On top of a robot's arm, users plug in their tool's wires and air. This part holds those ports and stays put when the cover comes off. Datum: elbow axis, x toward the tool; mm.
- Below, a bracket: M3 threads at (50, 0), (111, ±16), and M4 threads at (50, ±27), (111, ±27) for the cover's screws, which pass through this part. It ends at x 116 and is open from x 55 to 106, 44 wide at the rear, 62 from x 68.
- Above, flat on this part: the cover's roof, 3 mm over the bracket. Its opening spans x 55 to 106, y ±31, with a 31 mm hole at x 128.
- Ports: one DA-15, three M12 air fittings and an M12 button in the opening; an M16 lamp in the hole.
- A fixed swivel foot, radius 32.5, stands on the axis.
- Plugs are pushed in by hand.
- Make 1,200 a year.

The 3 mm between bracket and roof sets the thickness, and a flat plate with many openings suits laser cutting. I choose 5052 aluminium, since the user sees it through the cover's opening.

Three countersunk M3 screws hold the plate to the bracket, their heads flush because the roof lies on them. The cover's four screws only pass through, so removing the cover leaves every port in place.

The DA-15 stands crosswise at x 63, where the opening is clear of the swivel. The air fittings and the button share the rest of the opening, at (96, 13), (80, −21), (79, 21) and (96, −11), far enough apart for their 15 mm nuts. All four have the same 12.4 mm hole.

The outline is 68 mm wide from x 44 to 116, then tapers to 26 mm at x 145. That carries the lamp beyond the bracket's end, where its nut is free.

CAD program (build123d, mm):

```python
"""User plate."""

import math
from typing import NamedTuple
from build123d import *

COARSE = {3: 0.5, 4: 0.7, 5: 0.8, 6: 1.0, 8: 1.25}
CLEAR = {3: 3.4, 4: 4.5, 5: 5.5, 6: 6.6, 8: 9}


class Holes(NamedTuple):
    """Holes of one size that enter a face. kind: plain, flat (counterbore), ream or tap (through), blind ream or blind tap."""
    face: Plane
    spots: list
    d: float
    depth: float
    kind: str = "plain"

    @property
    def drilled(self):
        return self.depth + {"blind tap": 3 * COARSE.get(self.d, 0), "blind ream": 1}.get(self.kind, 0)

    @property
    def core(self):
        """The size of the drill."""
        return round(self.d - COARSE[self.d], 2) if "tap" in self.kind else round(self.d - 0.2, 1) if "ream" in self.kind else self.d

    def seats(self, grip=0):
        """Where the screws' heads bear, with that much clamped under them."""
        return [self.face.location * Pos(x, y, grip) for x, y in self.spots]


def top(z):
    return Plane.XY.offset(z)


def polar(d, angles, x=0):
    return [(x + d / 2 * math.cos(math.radians(a)), d / 2 * math.sin(math.radians(a))) for a in angles]


def circle_of(d, count, start=45, x=0):
    return polar(d, [start + 360 * k / count for k in range(count)], x)


def pairs(*spots):
    return [(x, way * y) for x, y in spots for way in (1, -1)]


AIR_THREAD = 12


class Sub(NamedTuple):
    """A D-shell connector: distance of its jack posts, length of its shell and of its cut-out, depth behind its flange, length of its threaded inserts."""
    posts: float
    shell: float
    window: float
    back: float
    inserts: float = 0

    def holes(self, face, at, turn, depth):
        return Holes(face, [(at[0] + x, at[1] + y) for x, y in circle_of(self.posts, 2, turn)], JACK_SLOT, depth)


SUB_WINDOW_H = 11.4
JACK_SLOT = 3.2
DA15 = Sub(33.3, 24.7, 28.8, 8)
COVER_TOP = 544
COVER_WALL = 2.5
USER_T = 3
BRACKET_T = 4
BRACKET_Z = COVER_TOP - COVER_WALL - USER_T
USER_OUTLINE = [(44, 34), (116, 34), (145, 13)]
USER_TAPS = Holes(top(BRACKET_Z), pairs((50, 27), (111, 27)), 4, BRACKET_T, "tap")
USER_FIXING_TAPS, COUNTERSINK = Holes(top(BRACKET_Z), [(50, 0), *pairs((111, 16))], 3, BRACKET_T, "tap"), 6.8  # the plate's own screws, under the roof
USER_FIXING_HOLES = Holes(top(USER_T), USER_FIXING_TAPS.spots, CLEAR[3], USER_T)
ARM_SUB_AT = (63, 0)
ARM_AIR_6_AT = [(96, 13), (80, -21)]
ARM_AIR_4_AT = (79, 21)
BUTTON_AT = (96, -11)
LAMP_X = 128
LAMP_THREAD = 16


def half_section(outside, inside=()):
    """The half section of a turned piece from (diameter, z) along its outside and its bore."""
    inside = inside or [(0, outside[0][1]), (0, outside[-1][1])]
    with BuildSketch(Plane.XZ) as section:
        Polygon(*[(d / 2, z) for d, z in [*outside, *reversed(inside)]], align=None)
    return section.sketch


def discs(plane, spots, d):
    with BuildSketch(plane) as sketch:
        with Locations(*spots):
            Circle(d / 2)
    return sketch.sketch


def polygon(plane, corners, r=0):
    with BuildSketch(plane) as sketch:
        Polygon(*corners, align=None)
        if r:
            fillet(sketch.vertices(), r)
    return sketch.sketch


def both_sides(half):
    return [*[(x, -y) for x, y in half], *reversed(half)]


def drill(*sets):
    for holes in sets:
        extrude(discs(holes.face, holes.spots, holes.d), -holes.depth, mode=Mode.SUBTRACT)
        if "blind" in holes.kind:
            extrude(discs(holes.face, holes.spots, holes.core), -holes.drilled, mode=Mode.SUBTRACT)


def post(spot, d, levels, mode=Mode.ADD):
    """A round boss or well through (z, inset)."""
    revolve(Pos(*spot) * half_section([(d - 2 * inset, z) for z, inset in levels]), Axis((*spot, 0), (0, 0, 1)), mode=mode)


def sub_window(sub, at, turn, thickness):
    """The standard cut-out, with a slot out to each jack post."""
    with BuildSketch() as window:
        with Locations(Pos(*at) * Rot(0, 0, turn)):
            RectangleRounded(sub.window, SUB_WINDOW_H, 1.5)
            SlotCenterToCenter(sub.posts, JACK_SLOT)
    extrude(window.sketch, thickness, mode=Mode.SUBTRACT)


with BuildPart() as plate:
    extrude(polygon(top(0), both_sides(USER_OUTLINE), 3), USER_T)
    for spots, d in (([*ARM_AIR_6_AT, ARM_AIR_4_AT, BUTTON_AT], AIR_THREAD + 0.4), ([(LAMP_X, 0)], LAMP_THREAD + 0.4), (USER_TAPS.spots, CLEAR[4])):
        drill(Holes(top(USER_T), spots, d, USER_T))
    drill(USER_FIXING_HOLES)
    for spot in USER_FIXING_HOLES.spots:
        post(spot, COUNTERSINK, [(USER_T - 2, 2), (USER_T, 0)], Mode.SUBTRACT)
    sub_window(DA15, ARM_SUB_AT, 90, USER_T)

result = plate.part
```
